One half of a pistol grip, for the side that receives the screws. The halves meet on the tool's middle plane around a vertical steel tube of 18 mm diameter. Datum: the shoulder that the grip stands on, and the tube's axis.

- The head's cover, 41 to 42 mm in diameter, lies across the top. Its axis crosses the tube's at 107 mm and falls 14° to the rear. The cover starts 11.4 mm ahead of that crossing, measured along its axis; ahead of it the head lies bare, 32 mm in diameter.
- An 8 mm wide trigger blade swings between the tube and 28 mm ahead of the axis. Its finger pad comes out at the front between 62 and 84 mm.
- Three 2.9 × 9.5 tapping screws come through the other half and reach 6.2 mm past the seam. They lie 13.5 mm behind the axis at height 9, 14 behind at 74, and 22 ahead at 90.5.

It must stand a hard squeeze of 200 N, oil and workshop knocks. 6,000 a year.

At this volume a moulding pays, and glass-filled nylon (PA6-GF30) stands the oil and the squeeze. The shell has an even 2.4 mm wall. It is half of an oval that is 29 mm wide and 48 mm deep at mid-height, which takes in both tube and blade.

Three ribs, 1.4 mm thick, reach in to the tube and cradle it, so that a squeeze goes into steel and the shell bends less. Each screw gets a 5.6 mm boss with a 2.3 mm pilot hole, 7 mm deep, a little deeper than the screw reaches.

The openings for trigger, tube and head all run out to the seam, and the faces have draft away from it. The mould therefore opens straight, without slides. The trigger's slot leaves 1 mm beside the blade. The top is cut to the round of the head's cover and, ahead of that, to the round of the bare head.

The model, in FreeCAD:

```python
"""Grip."""

from math import radians, tan

import FreeCAD as App
import Part
from FreeCAD import Vector

NOSE_HEAD = 13.5
NUT_L = 8.5
SLEEVE_L = 39.5
SLEEVE_GAP = 6
CONNECTOR_HEX = 6
HEAD_Z, HEAD_TILT, GRIP_AT = 256, 14, 100  # height from the floor under the tool, rake, and station from the nosepiece's face, where the tube's axis meets the head's
HEAD_FRONT_D, HEAD_L = 32, 71
HEAD_D = 36
COVER_D, COVER_L = 41, 55.5
COVER_PLAY = 0.4
COVER_DRAFT = 0.5
CYLINDER_TOP = 130
TUBE_D = 18
FOOT_AF = 24
FOOT_L = 19
GRIP_ROWS = [(-2, -35, 24, 16.5), (15, -29.5, 18.5, 14.5), (34, -30, 18.5, 15.5), (54, -31, 17, 14.5), (70, -31.5, 20, 15), (87, -30.5, 26, 15.5), (104, -27, 29, 16)]  # height, front, back, half width
GRIP_WALL, GRIP_DRAFT, GRIP_BROW, GRIP_RIB, GRIP_RIB_FRONT, GRIP_RIBS = 2.4, 1.5, 11, 1.4, -6, (24, 48, 74)
GRIP_SCREWS = [(13.5, 9), (14, 74), (-22, 90.5)]
GRIP_SCREW_L = 9.5
GRIP_SEAT = 3.3
GRIP_BOSS_D = 5.6
GRIP_PILOT = 2.3
PIVOT_Y = -26.5
PIVOT_Z = 138
TRIGGER_W = 8
TRIGGER_PLAY = 1
PAD_LOW = 73
PAD_TOP = 94
PAD_DEPTH = 27
SLEEVE_S = NOSE_HEAD + NUT_L
HEX_S = SLEEVE_S + SLEEVE_L + SLEEVE_GAP
HEAD_S = HEX_S + CONNECTOR_HEX
HANGER_S = HEAD_S + HEAD_L
COVER_S = HANGER_S - COVER_PLAY - COVER_L
GRIP_Z = CYLINDER_TOP + FOOT_L
HEAD = App.Placement(Vector(0, 0, HEAD_Z), App.Rotation(Vector(1, 0, 0), -90 - HEAD_TILT)) * App.Placement(Vector(0, 0, -GRIP_AT), App.Rotation())  # z runs rearward, y down
ON_HEAD = App.Placement(Vector(0, 0, -GRIP_Z), App.Rotation()) * HEAD


def drafted(d, length, angle):
    """The diameter d after a length of draft."""
    return d + 2 * length * tan(radians(angle))


def prism(points, direction):
    """The closed outline through the points, extruded."""
    return Part.Face(Part.makePolygon(points + points[:1])).extrude(direction)


def across(y0, y1, z0, z1, draft, wide=FOOT_AF):
    """A block that runs out from the grip's seam to +x, and narrows by its draft."""
    g = wide * tan(radians(draft))
    far = 2 * HEAD_Z
    plan = prism(
        [Vector(x, y, -far) for x, y in [(0, y0), (wide, y0 + g), (wide, y1 - g), (0, y1)]],
        Vector(0, 0, 2 * far),
    )
    elevation = prism(
        [Vector(x, -far, z) for x, z in [(0, z0), (wide, z0 + g), (wide, z1 - g), (0, z1)]],
        Vector(0, 2 * far, 0),
    )
    return plan.common(elevation)


def grip_body(inset=0):
    """The half on +x, solid."""
    rows = []
    for z, front, back, half in GRIP_ROWS:
        middle = (front + back) / 2
        ellipse = Part.Ellipse(
            Vector(0, back - inset, z),
            Vector(-(half - inset), middle, z),
            Vector(0, middle, z),
        )
        rows.append(Part.Wire([ellipse.toShape()]))
    body = Part.makeLoft(rows, True, False, False, 8)
    return body.common(across(-HEAD_Z, HEAD_Z, inset, HEAD_Z, GRIP_DRAFT))


def cut_openings(body):
    """Takes the room for head, cover, oil tube and trigger out of the grip."""
    pivot, half = PIVOT_Z - GRIP_Z, TRIGGER_W / 2 + TRIGGER_PLAY
    forward = Vector(0, 0, -1)
    cover = Part.makeCone(
        drafted(COVER_D, COVER_L, COVER_DRAFT) / 2,
        COVER_D / 2,
        COVER_L + COVER_PLAY,
        Vector(0, 0, COVER_S + COVER_L),
        forward,
    )
    cover.Placement = ON_HEAD
    head = Part.makeCylinder(
        (HEAD_FRONT_D + COVER_PLAY) / 2, COVER_S - HEX_S, Vector(0, 0, COVER_S), forward
    )
    head.Placement = ON_HEAD
    tube = Part.makeCylinder(
        TUBE_D / 2, HEAD_Z - GRIP_Z + FOOT_L, Vector(0, 0, HEAD_Z - GRIP_Z), Vector(0, 0, -1)
    )
    lever = across(PIVOT_Y - GRIP_WALL, 0, -FOOT_L, GRIP_WALL + TRIGGER_PLAY, GRIP_DRAFT, half)
    pad = across(PIVOT_Y - PAD_DEPTH, PIVOT_Y + TRIGGER_PLAY, pivot + PAD_LOW - TRIGGER_PLAY, pivot + PAD_TOP + 2 * TRIGGER_PLAY, GRIP_DRAFT, half)
    return body.cut(cover).cut(head).cut(tube).cut(lever).cut(pad)


def grip_shell(boss_d):
    """The half on +x."""
    hollow = grip_body(GRIP_WALL)
    for z in GRIP_RIBS:
        hollow = hollow.cut(across(GRIP_RIB_FRONT, HEAD_D, z - GRIP_RIB / 2, z + GRIP_RIB / 2, -GRIP_DRAFT / 2))
    for y, z in GRIP_SCREWS:
        boss = Part.makeCone(
            boss_d / 2,
            drafted(boss_d, FOOT_AF, GRIP_DRAFT / 2) / 2,
            FOOT_AF,
            Vector(0, y, z),
            Vector(1, 0, 0),
        )
        hollow = hollow.cut(boss)
    shell = cut_openings(grip_body().cut(hollow))
    below = Part.makeBox(2 * HEAD_Z, HEAD_Z, 2 * HEAD_Z, Vector(-HEAD_Z, GRIP_BROW, -HEAD_Z))
    below.Placement = ON_HEAD
    return shell.common(below)


grip = grip_shell(GRIP_BOSS_D)
for y, z in GRIP_SCREWS:
    pilot = Part.makeCylinder(
        GRIP_PILOT / 2, GRIP_SCREW_L - GRIP_SEAT + 0.8, Vector(0, y, z), Vector(1, 0, 0)
    )
    grip = grip.cut(pilot)

result = grip.removeSplitter()
Part.show(result)
```
